Design the support for one end of a 9.95 mm pivot pin, on which a robot's wheel drive swings by 8 degrees each way. It stands on a 4 mm steel plate, whose upper face is the datum, and holds the pin's axis 19 mm above it and parallel to it. Along the pin it fits between a bush flange and a retaining clip, which leave 15.8 mm. Square to the pin, neighbouring parts begin 24 mm to either side of the axis. On one side this is a tab of the drive, which comes as near as 22.9 mm when the wheel drops. The pin loads it with up to 130 N radially, and the bush flange with 70 N along the pin. The plate can only be reached from below. The part sits near a washed floor, and 800 are needed each year.

At 130 N on a 10 x 15 mm bore the pressure is only 0.9 MPa, so aluminium is ample and doesn't rust. A block sawn from 6061 flat bar needs just a reamed hole and two threads, which suits 800 a year better than a casting.

It is 15 mm long, which leaves 0.2 mm beside the bush flange and 0.6 mm before the clip. The height of 30 mm puts 6 mm of metal over the bore. The length of 40 mm leaves 4 mm to the neighbours on each side, and still 2.9 mm to the drive's tab when the wheel has dropped fully.

Two M5 threads, 10 mm deep, enter from the foot 13 mm either side of the pin, so their drill holes pass well clear of the bore. Screws from below leave nothing to reach from above. The bore is reamed to 10 H7 at 19 mm above the foot, and its edges are chamfered 0.5 mm so that the pin enters easily.

CAD program (CadQuery, mm):

```python
"""Pivot block."""

import cadquery as cq

SIDES = (1, -1)  # both ways along x
BUMPER_Z = (19, 60)
PAN_Z = BUMPER_Z[0]
PIVOT_Z = 38
PIVOT_D = 10
BLOCK, BLOCK_SCREWS, BLOCK_TAP = (40, 15, 30), 26, 10


def blind_hole(d, depth, drill, beyond):
    """A tapped or reamed hole that goes down from z = 0, with its drill's hole and point beyond it."""
    core, floor = drill / 2, -depth - beyond
    return (
        cq.Workplane("XZ")
        .polyline([(0, 0), (0, floor - 0.6 * core), (core, floor), (core, -depth), (d / 2, -depth), (d / 2, 0)])
        .close()
        .revolve(360, (0, 0), (0, 1))
    )


def tapped_hole(d, pitch, depth):
    return blind_hole(d, depth, round(d - pitch + 0.01, 1), 3 * pitch)


thread = tapped_hole(5, 0.8, BLOCK_TAP).rotate((0, 0, 0), (1, 0, 0), 180)
block = (
    cq.Workplane("XY")
    .box(*BLOCK, centered=(True, True, False))
    .faces("<Y")
    .workplane(origin=(0, 0, PIVOT_Z - PAN_Z))
    .hole(PIVOT_D)
    .edges("%CIRCLE")
    .chamfer(0.5)
)
for s in SIDES:
    block = block.cut(thread.translate((s * BLOCK_SCREWS / 2, 0, 0)))

result = block
```
